At the front end of a loader's square cross arm, a cover is wanted that also supports the free end of a ball screw and carries a buffer. The arm is a tube, 150 outside and 134 inside; its right wall is slotted and grooved at this end, the other three are whole. From the tube's middle, the screw's axis lies 32 mm to the right, with a bearing 26 across and 8 wide that reaches from 2 mm inside the tube's end to 6 mm outside it, and must be free to shift endways; the buffer has an M6 stud 9 long, sits 8 mm to the left, and may push outward with 1.8 kN. 120 covers a year.

Three jobs share one piece of 6061, milled from plate. A face of 156 x 156 x 12 covers the tube's end with 3 mm to spare all round. Behind it a spigot, 133.4 square and 3 high, enters the tube with 0.3 mm of play on each side. That play, of which the M4 screws in their 4.5 mm holes allow 0.25 mm each way, lets the bearing find the screw's own line before the screws are tightened.

Spigot and bearing seat are cut in one set-up, so they stay true to each other. The seat is 26 mm wide and 10 deep. The bearing takes 8 mm and has 1 mm free at each end, while 5 mm of metal closes the seat in front.

Four M4 screws, sunk 4.5 mm, go into the top and bottom walls, 45 mm either side of the middle. The slotted right wall is left alone. The buffer's 1.8 kN puts up to about 530 N on each. The buffer's thread is 9.5 mm deep and doesn't break through.

The part in CadQuery (millimetres):

```python
"""Nose plate. Closes the cross arm, and holds the floating bearing and the front buffer."""

import cadquery as cq

PITCH = {3: 0.5, 4: 0.7, 5: 0.8, 6: 1, 8: 1.25, 12: 1.75, 24: 3}
CLEARANCE = {3: 3.4, 4: 4.5, 5: 5.5, 6: 6.6, 8: 9, 12: 13.5, 24: 26}
COUNTERBORE = {4: 8, 5: 10, 6: 11, 8: 15}
LEAD_IN = 0.5
BUFFER_STUD = 9
CROSS = 150
CROSS_WALL = 8
CROSS_IN = CROSS / 2 - CROSS_WALL
NOSE, NOSE_T, NOSE_R, NOSE_SPIGOT, NOSE_PLAY, NOSE_SINK = 156, 12, 8, 3, 0.3, 4.5
NOSE_SCREWS = (2 * 45, 2 * (CROSS_IN + CROSS_WALL / 2))
SCREW_X = 32
FLOATING_BEARING = (10, 26, 8, 15.1)
NOSE_BUFFER_X = SCREW_X - 40
WINDOW_R = 6

FRONT = cq.Workplane("XZ", origin=(0, -NOSE_T, 0))
REAR = cq.Workplane("ZX", origin=(0, NOSE_SPIGOT, 0))


def tapped(body, places, thread, depth):
    """Blind threads, drilled three pitches deeper."""
    return (
        body.pushPoints(places)
        .hole(thread, depth)
        .pushPoints(places)
        .hole(thread - PITCH[thread], depth + 3 * PITCH[thread])
    )


def rounded(width, height, radius, thickness):
    return cq.Workplane("XZ").rect(width, height).extrude(thickness).edges("|Y").fillet(radius)


spigot = 2 * (CROSS_IN - NOSE_PLAY)
plate = rounded(NOSE, NOSE, NOSE_R, NOSE_T).union(rounded(spigot, spigot, WINDOW_R, -NOSE_SPIGOT))

# The bearing seat and the spigot share the same lead-in.
plate = (
    plate.copyWorkplane(REAR)
    .pushPoints([(0, SCREW_X)])
    .hole(FLOATING_BEARING[1], FLOATING_BEARING[2] + 2)
    .faces(">Y")
    .edges()
    .chamfer(LEAD_IN)
)
plate = (
    plate.copyWorkplane(FRONT)
    .rarray(*NOSE_SCREWS, 2, 2)
    .cboreHole(CLEARANCE[4], COUNTERBORE[4], NOSE_SINK, NOSE_T)
)
plate = tapped(plate.copyWorkplane(REAR), [(0, NOSE_BUFFER_X)], 6, BUFFER_STUD + 0.5)

result = plate
```
